We're after 3,000 Pa of suction and up to 9 l/s from a small radial fan in a robot vacuum. You design its bladed wheel; a separate shroud, also of polycarbonate, is welded to the blades from below by ultrasound.

Heights are from the floor, on the fan's axis. The motor's 3 mm shaft hangs down, with a flat 1.1 mm from the axis, a 7 mm shoulder at z 52.7 and an M3 thread from z 48.7 to its end at 42.2. A lock nut, 4 mm high, goes on from below.

The shroud's upper face is at z 45.2. Its inlet has a radius of 12 mm, and a lip at its edge, 0.6 mm high, has an inner radius of 29.35. The housing's wall comes within 32.5 mm of the axis, and the motor's bell hangs down to z 55. The wheel turns clockwise seen from above, at 22,000 rpm, with 0.0095 N m, or 0.02 at the peak. Yearly number: 100,000.

Rim speed makes the pressure. At 30 mm radius and 22,000 rpm it is 69 m/s, and ρu² gives 5,700 Pa, of which the fan must deliver a little over half. The housing allows hardly any more radius.

Nine blades, 6 mm high, run from the inlet's radius of 12 to 29.3 mm, just inside the shroud's lip. They sweep back by 55° against the turn. At the rim the shroud's lip leaves 5.4 mm of that height, and 9 l/s crosses 2π × 30 × 5.4 mm, which is 8.8 m/s.

I mould it in polycarbonate, which is tough and welds to the shroud. Ultrasound needs a ridge to melt, which a flat edge doesn't offer, so each blade's lower edge has one, 0.3 mm high and 0.6 mm wide at its foot. The ridges are drawn as moulded, down to z 44.9; the weld melts them, and the edges settle on the shroud at z 45.2. A bare disc at this speed sees about 5 MPa at its bore (0.85 × 1,200 kg/m³ × 69²); the blades add to that, so a spin test is due.

The back plate is 1.5 mm thick. The hub is 5.5 mm long between shoulder and nut, and its D-shaped bore fits the flat, so torque doesn't depend on the nut. But the bore has 0.05 mm of play, and the wheel can sit 0.025 mm off the axis. At 2,304 rad/s that is 58 mm/s, nine times the 6.3 mm/s usual for fans. So I have each wheel balanced on its motor, with the shroud welded on and the nut tight, before the housing closes round it. Together they weigh about 11 g, and 11 × 0.025 / 30 makes some 9 mg to cut from the back plate's edge. At most 1 mg may be left there, which is the usual 6.3 mm/s. Blades and hub all point down, and the mould opens without slides.

The model, in CadQuery:

```python
"""Impeller."""

import math
import cadquery as cq


def polar(r, angle, centre=(0, 0)):
    return (centre[0] + r * math.cos(math.radians(angle)), centre[1] + r * math.sin(math.radians(angle)))


DRAFT = 1
FAN_Z = 41
IMPELLER_R, EYE_R, BLADE_H, BLADES = 30, 12, 6, 9

SHROUD_Z = FAN_Z + 3
BACK_Z = SHROUD_Z + 1.2 + BLADE_H
HUB_FOOT = BACK_Z - 4
SHAFT_FLAT = 1.1
RIDGE = 0.3  # height and half width of the ridges that ultrasound melts into the shroud

impeller = (
    cq.Workplane("XZ")
    .polyline([(0, HUB_FOOT), (2.9, HUB_FOOT), (3.2, BACK_Z), (IMPELLER_R, BACK_Z), (IMPELLER_R, BACK_Z + 1.5), (0, BACK_Z + 1.5)])
    .close()
    .revolve(360, (0, 0, 0), (0, 1, 0))
)  # cuts in the back plate's edge balance each wheel

# swept back against the turn, which is clockwise from above
spine = [(EYE_R, 0), (21, 32), (IMPELLER_R - 0.7, 55)]
faces = [[polar(r, a + way * math.degrees(0.9 / r)) for r, a in spine] for way in (1, -1)]
root = (
    cq.Workplane("XY", origin=(0, 0, BACK_Z))
    .moveTo(*faces[1][0])
    .threePointArc(faces[1][1], faces[1][2])
    .lineTo(*faces[0][2])
    .threePointArc(faces[0][1], faces[0][0])
    .close()
    .val()
)
tip = root.offset2D(-BLADE_H * math.tan(math.radians(DRAFT)), "intersection")[0].translate(cq.Vector(0, 0, -BLADE_H))
blade = cq.Workplane(obj=cq.Solid.makeLoft([root, tip], True))

middle = cq.Edge.makeThreePointArc(*(cq.Vector(*polar(r, a), BACK_Z - BLADE_H) for r, a in spine))
middle = cq.Edge.makeThreePointArc(*(middle.positionAt(t) for t in (0.04, 0.5, 0.96)))  # a ridge ends 1 short of its blade's ends
ridge = (
    cq.Workplane(cq.Plane(origin=middle.positionAt(0), xDir=(0, 0, 1), normal=middle.tangentAt(0)))
    .polyline([(-RIDGE, 0), (0.05, -RIDGE - 0.05), (0.05, RIDGE + 0.05)])
    .close()
    .sweep(cq.Wire.assembleEdges([middle]))
)  # its root is sunk 0.05 into the blade
blade = blade.union(ridge)

for k in range(BLADES):
    impeller = impeller.union(blade.rotate((0, 0, 0), (0, 0, 1), k * 360 / BLADES))

# a plain hole with a lead-in
bore = (
    cq.Workplane("XZ")
    .polyline([(0, BACK_Z + 1.5), (1.525 + 0.3, BACK_Z + 1.5), (1.525, BACK_Z + 1.2), (1.525, BACK_Z + 1), (0, BACK_Z + 1)])
    .close()
    .revolve(360, (0, 0, 0), (0, 1, 0))
)
flat_x = SHAFT_FLAT + 0.03
flat_y = math.sqrt(1.525**2 - flat_x**2)
shaft = (
    cq.Workplane("XY", origin=(0, 0, HUB_FOOT))
    .moveTo(flat_x, flat_y)
    .threePointArc((-1.525, 0), (flat_x, -flat_y))
    .close()
    .extrude(BACK_Z + 1 - HUB_FOOT)
)  # for the shaft's flat

result = impeller.cut(bore).cut(shaft)
```
